The drone stands on four straight legs, one under each arm. The ground is zero.

At the top the leg goes into a round metal socket, 8.1 mm in bore. The socket's mouth is 181 mm above the ground and its floor is at 198 mm. A 2 mm spring pin crosses it at 189 mm, and the joint is bonded as well. At the bottom a rubber foot with a bore of 7.4 mm is pushed on; its sole is 6 mm thick.

In a hard landing the foot takes 66 N upward and, in a skid, 40 N sideways at the ground. The leg must come through without a lasting bend. It should be light, since it hangs far out on the arm. Wet grass, grit and road salt are normal. We need 400 a year.

The skid decides this part. At the socket's mouth the moment is 40 N × 181 mm = 7.2 N m. Both neighbours call for 8 mm outside, so only wall and alloy are open.

A 1.5 mm wall has a section modulus of 42.6 mm³ and sees 170 MPa. In 6061, which yields at about 240 MPa, the margin would be 1.4. 7075-T6 yields at about 480 MPa and gives 2.8, for the same weight of some 17 g. The upright 66 N is harmless: the leg would buckle only at about 0.9 kN.

It is sawn from drawn tube to 192 mm, which fills the space from the foot's sole to the socket's floor. One 2 mm hole is drilled across it in a jig, 9 mm from the top, for the spring pin. The hole lies inside the socket, which shares the bending there. Anodising protects the leg from salt.

CAD program (CadQuery, mm):

```python
"""Leg, drawn upright from its lower end at z = 0, which is 6 mm above the ground. LEG_TOP and LEG_PIN_Z are measured from the arms' axes."""

import cadquery as cq

ARM_Z = 230  # arms' axes above the floor
PIN_D = 2
LEG_D = 8
LEG_WALL = 1.5
LEG_TOP = -32
LEG_PIN_Z = -41
FOOT_SOLE = 6


def ring(outer, inner, height, z=0):
    return cq.Workplane("XY", origin=(0, 0, z)).circle(outer / 2).circle(inner / 2).extrude(height)


def pin_hole(z):
    """A spring pin's hole along y, through a round piece."""
    return cq.Workplane("XZ", origin=(0, 0, z)).circle(PIN_D / 2).extrude(LEG_D, both=True)


LEG_L = ARM_Z + LEG_TOP - FOOT_SOLE

leg = ring(LEG_D, LEG_D - 2 * LEG_WALL, LEG_L).cut(pin_hole(LEG_L + LEG_PIN_Z - LEG_TOP))

result = leg
```
